- Closes the front end of a welded steel hull on an outdoor robot and keeps out splashes and dust.
- Datum: upper face of the hull's floor, and the hull's front end.
- The side walls' inner faces are 360 mm apart. The floor stops about 40 mm short of the end, and the walls are cut at 45 degrees from there up to 42 mm above the floor. The floor-to-wall bends have 2 mm inside radius.
- The side walls' rim flanges have their undersides at 244 and tops at 246, with inner edges 300 apart. The closed rim carries a sealed lid.
- One M5 lid screw comes from above, on the centre line, 17 mm behind the front face.
- A fender is held from outside by three M4 screws at height 225, at 0 and ±85. Hands may pull it up with 200 N, 40 mm in front.
- A 200 W braking resistor sits inside on two M5 fixings at height 163, 126 apart.
- 60 a year.

One piece has to form the slope, the wall and the front of the lid's seat, and it is welded tight into a steel hull. So it is 2 mm S235, laser cut and folded, then coated with the hull.

It is 359.8 mm wide, which leaves 0.1 mm a side for the weld. The lower corners are chamfered by 3 mm to clear the bends of floor and wall. At the top a 32 mm flange folds inward between the two rim flanges, with half a millimetre on each side. Beside it, flat ears reach up under the rim flanges to within 0.1 mm, so the corners can be welded shut.

The screws need threads that a 2 mm sheet can't give. One 6.4 mm hole takes an M5 clinch nut for the lid, and three of 5.4 take M4 nuts for the fender. Two 5 mm holes take flush studs, so the resistor bolts on from inside and its heat spreads into the outer wall.

The part in CadQuery (millimetres):

```python
"""Front panel, its outside at x = 0 and the hull toward -x. The upper face of the hull's floor is at z = 87."""

import math

import cadquery as cq

SIDES = (-1, 1)
CLINCH = {3: 4.2, 4: 5.4, 5: 6.4, 6: 8.7}  # holes for clinch nuts by thread
STUD_D = 5
HULL_L, HULL_W, HULL_Z, HULL_TOP, HULL_T, HULL_R = 580, 364, 85, 333, 2, 2
HULL_CHAMFER, HULL_FLANGE, WELD_GAP = 40, 32, 0.1
FLOOR_Z, HULL_Y = HULL_Z + HULL_T, HULL_W / 2
RESISTOR_Z = 250
RESISTOR_EARS = 63
DECK_END_SCREW = 273
LIP_SCREW_Y = (-85, 0, 85)
LIP_SCREW_Z = 312

holes = [(s * RESISTOR_EARS, RESISTOR_Z, STUD_D) for s in SIDES]

half = HULL_Y - HULL_T - WELD_GAP
knee = (0, FLOOR_Z + HULL_R + HULL_CHAMFER)
toe = (FLOOR_Z - knee[1], FLOOR_Z)
shoulder = HULL_TOP - HULL_T - HULL_R - 0.5
slant = HULL_T * math.sqrt(0.5)  # the sheet's thickness across the 45 degree toe

panel = (
    cq.Workplane("XZ")
    .polyline([
        toe,
        knee,
        (0, HULL_TOP),
        (-HULL_FLANGE, HULL_TOP),
        (-HULL_FLANGE, HULL_TOP - HULL_T),
        (-HULL_T, HULL_TOP - HULL_T),
        (-HULL_T, knee[1] + HULL_T * math.tan(math.radians(22.5))),
        (toe[0] - slant, toe[1] + slant),
    ])
    .close()
    .extrude(half, both=True)
)
# bends, inside and outside
panel = panel.edges("|Y").edges(">>X[-2]").fillet(HULL_R)
panel = panel.edges("|Y").edges(">>X[-1]").fillet(HULL_R + HULL_T)
panel = (
    panel.edges()
    .filter(lambda e: abs(e.Length() - HULL_T) < 0.01 and e.Center().z < FLOOR_Z + HULL_T)
    .chamfer(3)  # clears the tub's bends
)
panel = panel.cut(
    cq.Workplane("XY", origin=(0, 0, shoulder))
    .pushPoints([(0, s * HULL_Y) for s in SIDES])
    .rect(3 * HULL_FLANGE, 2 * HULL_FLANGE + 1)
    .extrude(10)
)

# ears close the corners under the tub's flanges
inner, top = HULL_Y - HULL_FLANGE + 1.5, HULL_TOP - HULL_T - WELD_GAP
ears = (
    cq.Workplane("YZ")
    .polyline([(inner, shoulder), (half, shoulder), (half - (top - shoulder), top), (inner, top)])
    .close()
    .extrude(-HULL_T)
    .mirror("XZ", union=True)
)
panel = panel.union(ears)

panel = panel.cut(
    cq.Workplane("XY", origin=(DECK_END_SCREW - HULL_L / 2, 0, HULL_TOP))
    .circle(CLINCH[5] / 2)
    .extrude(-HULL_T)
)
for y, z, d in [*holes, *[(y, LIP_SCREW_Z, CLINCH[4]) for y in LIP_SCREW_Y]]:
    panel = panel.cut(cq.Workplane("YZ").center(y, z).circle(d / 2).extrude(-HULL_T))

result = panel
```
